Eight rods hold the laminated poles of a servo rotor to its three plates, one rod through each pole.

Take the core's front face as zero; its rear face is at 40 mm. The plates are 2 mm thick, one at each end and one in the middle, and all the holes, in plates and poles, are 4 mm. The rod must also clamp the core together for good. A fixed part faces the rods 2.5 mm in front of zero, so nothing may reach it. At 3000 rpm a pole and its share of magnets, 0.06 kg at 20 mm radius, pull outward on the rod. It should not lead flux out through the ends of the poles. Allow for 160,000 a year.

The outward pull is 0.06 x 0.02 x 314² = 118 N. The plates cut the rod in four shear planes of 12.3 mm², so it sees about 2.4 MPa. Strength does not set the size; filling the hole does. The shank is 3.96 mm, which slides into 4 mm and leaves little play.

304 stainless leads far less flux than plain steel and takes cold heading. One head is formed on the blank. The other end is riveted over the rear plate once the core is stacked, which clamps the 40 mm between the heads and cannot unscrew.

Both heads are 6 mm across and 1.2 high, with R0.5 at the edge. Each bears on 15.7 mm² of plate round the hole. In front, 1.3 mm stays free to the fixed part.

The model, in CadQuery:

```python
"""Rotor rod."""

import cadquery as cq

POLE_T = 1
POLE_SHEETS = 17
POLE_L = POLE_SHEETS * POLE_T  # the strip is held to 0.02, a stack to 0.35
ROD_D = 3.96
ROD_HEAD_D = 6
ROD_HEAD_H = 1.2
END_PLATE_T = 2
CORE_L = 2 * POLE_L + 3 * END_PLATE_T


shank = cq.Workplane("XY").circle(ROD_D / 2).extrude(CORE_L)
lower_head = cq.Workplane("XY").circle(ROD_HEAD_D / 2).extrude(-ROD_HEAD_H)
upper_head = cq.Workplane("XY").workplane(offset=CORE_L).circle(ROD_HEAD_D / 2).extrude(ROD_HEAD_H)

result = (
    shank.union(lower_head)
    .union(upper_head)
    .faces("<Z or >Z")
    .edges()
    .fillet(0.5)
)
```
